Each of a small motor's two carbon brushes slides in a guide that also carries its current, 0.25 A or 0.9 A in a jam, so 10,000 guides are needed a year. The carbon, 4 x 4 x 11 mm, runs on a commutator of 15 mm diameter; behind it stand a spring, 7 mm long when fitted, and a brass plate 5.5 mm square, which a screwed cap presses onto the guide's outer end. Counted from the motor's axis, an insulating holder is moulded round the guide from 14 to 20 mm and must keep it from slipping inward; from there to 25.8 mm the holder stands clear of the guide, with a 12 mm thread for the cap. A wire is soldered to the guide nearer the commutator, in air that carries carbon dust.

A square carbon needs a square guide that conducts and takes solder. Drawn brass tube does both, and sawing it to length needs no tool of its own.

The section is 5 mm square with a 0.45 mm wall. That leaves 4.1 mm inside, so the carbon slides with 0.1 mm of play.

The tube is 16 mm long. Its outer end lies 25.2 mm from the axis: 7.2 mm to the carbon's corners on the commutator, 11 mm of carbon and 7 mm of spring. Its inner end is at 9.2 mm, which clears the commutator by 1.7 mm and still supports the carbon close to where it rubs. The 4.8 mm between that end and the holder stay bare for the soldered wire.

One cross drilling makes two 2.5 mm holes, 7.3 mm from the inner end. The holder's compound fills them and locks the tube when the cap presses on it.

CAD program (CadQuery, mm):

```python
"""Brush tube. Tube, holder, cap and brush stand along z, which is counted from the motor's axis."""

import math
import cadquery as cq

COMMUTATOR_R = 7.5
BRUSH_W = 4
CARBON_L = 11
BRUSH_SPRING_L = 7
TUBE_Y, TUBE_W, TUBE_WALL, KEY_Y, KEY_D = 9.2, 5, 0.45, 16.5, 2.5
TUBE_END = round(math.sqrt(COMMUTATOR_R**2 - BRUSH_W**2 / 4) + CARBON_L + BRUSH_SPRING_L, 2)

keyed = True

tube = (
    cq.Workplane("XY", origin=(0, 0, TUBE_Y))
    .rect(TUBE_W, TUBE_W)
    .rect(TUBE_W - 2 * TUBE_WALL, TUBE_W - 2 * TUBE_WALL)
    .extrude(TUBE_END - TUBE_Y)
)
if keyed:  # the holder is moulded into two holes
    key = cq.Workplane("YZ", origin=(0, 0, KEY_Y)).circle(KEY_D / 2).extrude(TUBE_W, both=True)
    tube = tube.cut(key)

result = tube
```
